- What it does: lets the yoke of a hydraulic lift cylinder swing as the cylinder leans.
- Datum: inner face of the yoke plate.
- Yoke plate: 40 mm thick, with a 140 mm bore. The journal must become one with it.
- Housing on the other side: 199 mm long, starting 0.5 mm from the datum. Two bronze bushes, each 80 mm long, sit flush with its ends; their bores measure about 99.9 mm once pressed in.
- A 124 mm retaining disc with one central M20 bolt closes the far end.
- Load: up to 177 kN across the axis, 140 mm outside the datum, on the yoke side.
- Slow swing, greased, outdoors.
- Yearly need: 10.

The load overhangs the bushes, so bending sizes the journal. The nearer bush is centred 40.5 mm behind the datum, which makes the lever 180.5 mm: 177 kN × 0.1805 m = 32 kN m. On a 99.8 mm diameter that is 327 MPa. Structural steel of this thickness would yield, so I turn it from 42CrMo4.

The 99.8 mm diameter leaves about 0.1 mm of running play in the fitted bushes. The journal is 200 mm long against a 199 mm housing, so the retaining disc can be tightened hard and the yoke still swings.

A 139.8 mm collar fits the yoke's bore and takes the moment into the plate. It is 28 mm long in a 40 mm plate; the 12 mm left over is room for the weld. This steel hardens beside a weld, so it is preheated. The far end has an M20 thread 40 mm deep and a 2 mm chamfer to enter the bushes.

If the journal met its collar in a sharp corner, repeated full loads could crack it there. The bending at that corner is 177 kN × 0.14 m = 24.8 kN m, or 254 MPa. A sharp corner would raise it about threefold, to some 760 MPa, while 42CrMo4 this thick yields at about 550 MPa. So I cut a half-round groove of 5 mm radius in the collar's face, running smoothly into the 99.8 mm diameter. That brings the peak down to about twice the bending stress, some 510 MPa, and takes no room from the 0.5 mm gap to the housing.

The model, in build123d:

```python
"""Yoke journal."""

import math
from build123d import *

CENTRE = [(0, 0)]


def polar(r, angle, at=(0, 0)):
    return at[0] + r * math.cos(math.radians(angle)), at[1] + r * math.sin(math.radians(angle))


def heading(a, b):
    return math.degrees(math.atan2(b[1] - a[1], b[0] - a[0]))


THREAD_PITCH = {3: 0.5, 5: 0.8, 6: 1, 8: 1.25, 10: 1.5, 12: 1.75, 16: 2, 18: 1.5, 20: 2.5, 24: 3, 48: 5}
BUSH_PLAY = 0.2
BIG_PIN_D = 100
YOKE_T = 40
JOURNAL_L = 200
JOURNAL_COLLAR = 140
ROOT_GROOVE_R = 5  # half-round, in the collar's face, so that the journal has no sharp root


def front(y=0):
    """Sketch in (x, z); extrudes forward."""
    return Plane.XZ.offset(-y)


def level(z=0):
    """Sketch in (x, y); extrudes upward."""
    return Plane.XY.offset(z)


def spots(plane, points, way=1):
    """Places on a plane, with z along its normal or against it."""
    return [plane.location * Pos(*p) * Rot(90 - 90 * way, 0, 0) for p in points]


def closed(plane, corners):
    """The face inside a row of corners, each one point or the three points of an arc."""
    edges = []
    for corner, following in zip(corners, corners[1:] + corners[:1]):
        if len(corner) == 3:
            edges.append(Edge.make_three_point_arc(*corner))
        if math.dist(corner[-1], following[0]) > 1e-6:
            edges.append(Edge.make_line(corner[-1], following[0]))
    face = Face(Wire(edges))
    return plane.location * (face if face.normal_at().Z > 0 else -face)


def turn_at(a, b, c):
    return (heading(b, c) - heading(a, b) + 180) % 360 - 180


def outline(plane, points):
    """A polygon; a third number rounds that corner."""
    corners = []
    for a, b, c in zip(points[-1:] + points[:-1], points, points[1:] + points[:1]):
        r, turn, way = b[2] if len(b) > 2 else 0, turn_at(a, b, c), heading(a, b)
        inward = math.copysign(90, turn)
        centre = polar(r, way + inward, polar(-r * math.tan(math.radians(abs(turn) / 2)), way, b))
        corners.append([polar(r, way - inward + turn * k / 2, centre) for k in range(3)] if r else [b[:2]])
    return closed(plane, corners)


def profile(points):
    """The half section of a round piece, from (diameter, z); a third number chamfers that corner."""
    flat, corners = [(p[0] / 2, p[1]) for p in points], []
    for a, b, c, p in zip(flat[-1:] + flat[:-1], flat, flat[1:] + flat[:1], points):
        corners += [polar(p[2], heading(b, a), b), polar(p[2], heading(b, c), b)] if len(p) > 2 else [b]
    return outline(front(), corners)


def tapped(plane, points, d, depth, way=1):
    """Blind tapped holes, drilled three pitches deeper than the thread."""
    core, floor = d - THREAD_PITCH[d], -depth - 3 * THREAD_PITCH[d]
    cutter = Solid.revolve(profile([(0, 0), (d, 0), (d, -depth), (core, -depth), (core, floor), (0, floor - 0.3 * core)]), 360, Axis.Z)
    add([at * cutter for at in spots(plane, points, way)], mode=Mode.SUBTRACT)


with BuildPart() as piece:
    r, collar, top = (BIG_PIN_D - BUSH_PLAY) / 2, (JOURNAL_COLLAR - 0.2) / 2, YOKE_T - 12
    groove_end = r + 2 * ROOT_GROOVE_R
    revolve(outline(front(), [(0, -JOURNAL_L), (r - 2, -JOURNAL_L), (r, 2 - JOURNAL_L), (r, ROOT_GROOVE_R, ROOT_GROOVE_R), (groove_end, ROOT_GROOVE_R, ROOT_GROOVE_R), (groove_end, 0),
                              (collar, 0), (collar, top - 1), (collar - 1, top), (0, top)]))
    tapped(level(-JOURNAL_L), CENTRE, 20, 40, -1)

result = piece.part
```
